- One of two uprights of a robot's lift, each bearing a guide rail; rail centres are 200 apart.
- Datum: the rail's seat face as x = 0, forward positive, and the beam's lower end as z = 0, where it stands on a foot plate.
- Rail: 23 wide, 1,180 long, from z 23, with M6 screws every 60 from z 43. The screws reach 7 into the beam.
- Cross plates join the two uprights at z 133, 848, 890, 1,035 and 1,065.
- A hopper stands behind, at x −96.
- The raised lift pitches the pair forward with about 650 N m, up to z 1,128. A few millimetres of sway at the tool are harmless.
- The two rails must be straight and parallel.
- 200 a year.

Stiffness and a true seat matter here more than strength. Rectangular tube 80 × 40 × 8, sawn to 1,213 mm, stands with its long side against the pitching. Each beam takes 325 N m, which gives about 14 MPa at the screw holes and leans the beam about 1 mm at z 1,128. It ends 79 mm behind the seat, clear of the hopper.

S235 welds readily to the foot and cross plates, but the welding bends it. So 1 mm is milled off the front afterwards, and the rail's holes are drilled and tapped in the same set-up. The wall keeps 7 mm for the M6 threads, which is why it starts at 8. Despite the tube's 10 mm corners the milled face is about 29 mm wide, enough for the rail.

The lowest 10 mm stay unmilled, to keep the face mill off the foot plate.

The part in FreeCAD (millimetres):

```python
"""Mast beam."""

import FreeCAD as App
import Part
from FreeCAD import Vector

RAIL_PITCH = 60
RAIL_HOLES = [20 + RAIL_PITCH * k for k in range(20)]
BEAM_WIDE, BEAM_WALL, BEAM_R, SEAT_CUT = 40, 8, 10, 1
MAST_LAND = 10
MAST_DEEP = 80
MAST_Z = (437, 1650)
MAST_RAIL_Z = 460


def block(xs, ys, zs):
    return Part.makeBox(xs[1] - xs[0], ys[1] - ys[0], zs[1] - zs[0], Vector(xs[0], ys[0], zs[0]))


def holes(d, span, spots):
    """Plain holes; a tapped hole is drawn at its thread's diameter."""
    return [Part.makeCylinder(d / 2, span[1] - span[0], Vector(span[0], y, z), Vector(1, 0, 0)) for y, z in spots]


def prism(xs, ys, zs, radius):
    body = block(xs, ys, zs)
    upright = [e for e in body.Edges if e.BoundBox.ZLength > (zs[1] - zs[0]) / 2]
    return body.makeFillet(radius, upright)


def beam_with_seat(deep, long, rail_start, seat):
    xs = (SEAT_CUT - deep, SEAT_CUT)
    half = BEAM_WIDE / 2
    outer = prism(xs, (-half, half), (0, long), BEAM_R)
    inner = prism((xs[0] + BEAM_WALL, xs[1] - BEAM_WALL), (BEAM_WALL - half, half - BEAM_WALL), (0, long), BEAM_R - BEAM_WALL)
    beam = outer.cut(inner)
    beam = beam.cut(block((0, SEAT_CUT), (-BEAM_WIDE, BEAM_WIDE), seat))
    beam = beam.cut(holes(6, (-BEAM_WALL, 0), [(0, rail_start + z) for z in RAIL_HOLES]))
    return beam.removeSplitter()


def make_mast_beam():
    return beam_with_seat(MAST_DEEP, MAST_Z[1] - MAST_Z[0], MAST_RAIL_Z - MAST_Z[0], (MAST_LAND, MAST_Z[1] - MAST_Z[0]))


result = make_mast_beam()
Part.show(result)
```
